- This is the last mechanical stop of a slewing column, hit only if the controls fail.
- It pivots on a 16 mm pin between two lugs whose faces are 101 mm apart. The pin's axis is the datum.
- Buffers: one on each side, 100 mm across, axis 115 above the pin. Their faces stand 30 mm apart.
- A dog on the turning part strikes from either side; it hangs down to 185 above the pin.
- Limits: floor plate 25 below the pin, a fixed ring 222 above it.
- Swing: 18° each way.
- Worst hit: 1.3 kJ. The dog pushes with about 42 kN at 199 above the pin, and the buffer answers with 72 kN.
- Dry, inside a closed drum.
- 60 needed a year.

The dog's push bends the lever over the buffer: 42 kN x 84 mm = 3.5 kN m. A flat bar of 100 x 30 has a section modulus of 100 x 30² / 6 = 15,000 mm³, so the stress is about 235 MPa. S355 stands that without yielding; a 20 mm bar would see over 500 MPa. The 30 mm also fills the space between the buffers, so there is no free play before they work.

The 100 mm width leaves 0.5 mm at each lug and gives the pin a long bearing. The hole is 16.5 mm, an easy fit for a joint that hardly ever moves.

The bar is 231 mm long, from 18 below the pin to 213 above. Its lower corners swing on a radius of 23.4 mm and clear the floor plate by 1.6. The top overlaps the dog by 28 mm and stays more than 8 mm under the ring. A saw cut and one drilled hole make it, from bright-drawn bar. Hot-rolled flat of this width may be up to 1.5 mm oversize, and the lugs leave only 1 mm in all.

The part in OpenSCAD (millimetres):

```openscad
// Stop lever.

$fn = 96;

LEVER = [100, 30];
LEVER_PIVOT_Z = 45;
LEVER_ZS = [27, 258];
LEVER_HOLE = 16.5;
eps = 0.01;

difference() {
    translate([-LEVER[0] / 2, -LEVER[1] / 2, LEVER_ZS[0] - LEVER_PIVOT_Z])
        cube([LEVER[0], LEVER[1], LEVER_ZS[1] - LEVER_ZS[0]]);
    rotate([0, 90, 0])
        cylinder(d = LEVER_HOLE, h = LEVER[0] + 2 * eps, center = true);
}
```
